A small floor scrubbing robot meets walls and furniture nose first. This part is the buffer round its bumper, so that neither side gets marked.

The bumper has two shells that meet at z = 52 mm above the floor and move as one. Below the joint the face leans inward by 5°; above it the face leans inward too, by about 10° at the nose and 5° on the flanks. In plan the nose is almost straight at x = −102, the corners tighten to about R22, and the flanks stand about 95 from the centreline. Cover the joint from the nose to x = −52 on both flanks. Each shell has a moulding gate on a small flat at the nose, within 1.3 of the joint, which should disappear too.

Stand out by 4 mm at most, or the bristles below no longer reach the skirting: they stand out by 4.3 on the flanks, and by 2 at the nose, where the bumper yields by up to 3. Knocks go up to 100 N. Expect water and cleaners daily. We need 20,000 a year.

EPDM stands water and cleaners and gives on impact. I have it pressed in its final curve, so it lies on the bumper without springing off at the corners.

It runs from z = 46 to 53.5. Most of its back lies on the lower shell, to which it is glued, and the top 1.5 mm covers the joint and the upper gate. The back follows both faces, with a crease at the joint. The mould's plates can part at that height only round a separate core: it bulges into the crease by 0.5 mm, and the rubber is peeled off it.

At 3 mm thick it stays within the 4 mm allowed; at the nose the bristles touch once the bumper has yielded by 1 mm. Sixty shallow flutes, 0.7 mm deep between 1 mm ridges, leave narrow ribs that touch first and yield more easily than a plain band. The ends are rounded by 0.9 mm.

The model, in CadQuery:

```python
"""Strip."""

import math
import cadquery as cq

WAIST = 52  # the seam between the upper and the lower shells
LENS_X = 33
LENS_TILT = 1.2
NOSE, TAIL, HALF, WIDEST = -102, 109, 94, -20
FULLNESS = (6, 6, 6, 2.6, 2.5)
WAIST_ROW = (WAIST, 0, NOSE, TAIL, HALF, WIDEST, *FULLNESS)
CROWN = (
    WAIST_ROW,
    (65, 0, -100, 108, 93, WIDEST, *FULLNESS),
    (81, 0.6, -89, 96, 91, -12, 6, 5.5, 5.5, 2.4, 3),
    (86, LENS_TILT, -58, 89, 71, -5, 6, 5, 5, 2.2, 4),
    (86.3, LENS_TILT, -38, 79, 55, 14, 4, 3.5, 3.5, 2.1, 2),
    (86.7, LENS_TILT, LENS_X - 26, LENS_X + 26, 26, LENS_X, 2, 2, 2, 2, 0),
)
APRON = tuple((z, 0, NOSE + i, TAIL - i, HALF - i, WIDEST, *FULLNESS) for z, i in ((WAIST, 0), (6, 4)))
STRIP_Z, STRIP_T, STRIP_END, FLUTES, FLUTE_DEEP, RIDGE = (46, 53.5), 3, -52.5, 60, 0.7, 1


def polar(r, degrees):
    return r * math.cos(math.radians(degrees)), r * math.sin(math.radians(degrees))


def skin_point(rows, s, t):
    """The skin's point s (0 to 1) of the way from the waist, t degrees round from the nose."""
    n = len(rows) - 1
    z, tilt, nose, tail, half, widest, *full, taper = (
        sum(math.comb(n, k) * s**k * (1 - s) ** (n - k) * v for k, v in enumerate(column)) for column in zip(*rows)
    )
    c, e = polar(1, t)
    reach, p, q = (nose - widest, *full[:2]) if c > 0 else (tail - widest, *full[2:])
    r = 1.2
    for _ in range(8):
        a, b = (r * abs(c)) ** p, (r * abs(e)) ** q
        r *= (a + b) ** (-(a + b) / (p * a + q * b))
    x = widest + reach * r * abs(c)
    return cq.Vector(x, half * r * e * (1 - taper * (x - widest) / 10000), z - math.tan(math.radians(tilt)) * (x - LENS_X))


def waist_point(t, inset=0.0):
    """A point of the waist's outline, drawn in by inset, at z = 0."""
    here, before, after = (skin_point((WAIST_ROW,), 0, t + k) for k in (0, -0.01, 0.01))
    return here + (after - before).normalized().cross(cq.Vector(0, 0, inset)) - cq.Vector(0, 0, WAIST)


def waist_points(t0, t1, inset):
    return [waist_point(t0 + (t1 - t0) * k / 60, inset) for k in range(61)]


def skin(rows):
    """The solid inside a skin."""
    count, steps = 2 * len(rows) + 1 if len(rows) > 2 else 2, 36
    sections = []
    for s in (k / (count - 1) for k in range(count)):
        right = [skin_point(rows, s, 180 * k / steps) for k in range(steps + 1)]
        ways = [cq.Vector(0, (right[1] - right[0]).Length, 0), cq.Vector(0, -(right[-1] - right[-2]).Length, 0)]
        left = [cq.Vector(p.x, -p.y, p.z) for p in reversed(right)]
        sections.append(
            cq.Wire.assembleEdges(
                [
                    cq.Edge.makeSpline(half, tangents=ends, parameters=list(range(steps + 1)), scale=False)
                    for half, ends in ((right, ways), (left, ways[::-1]))
                ]
            )
        )
    return cq.Solid.makeLoft(sections, count == 2)


def make_strip():
    turn = next(t / 10 for t in range(900) if waist_point(t / 10).x > STRIP_END)
    crest = cq.Edge.makeSpline(waist_points(-turn, turn, -STRIP_T))
    back = [(p.x, p.y) for p in waist_points(-turn, turn, 1.5)]
    ridge, pitch = RIDGE / crest.Length(), (1 - RIDGE / crest.Length()) / FLUTES

    def on_crest(u):
        p = crest.positionAt(u)
        return p.x, p.y

    outline = cq.Workplane("XY", origin=(0, 0, STRIP_Z[0])).moveTo(*on_crest(0))
    for u in (k * pitch for k in range(FLUTES)):
        outline = outline.lineTo(*on_crest(u + ridge)).sagittaArc(on_crest(u + pitch), -FLUTE_DEEP)
    return (
        outline.lineTo(*on_crest(1))
        .lineTo(*back[-1])
        .spline(back[-2::-1], includeCurrent=True)
        .close()
        .extrude(STRIP_Z[1] - STRIP_Z[0])
        .edges("%LINE")
        .filter(lambda e: abs(e.Length() - STRIP_T - 1.5) < 0.05)
        .fillet(RIDGE - 0.1)
        .cut(cq.Workplane(obj=skin(APRON)))
        .cut(cq.Workplane(obj=skin(CROWN)))
    )


result = make_strip()
```
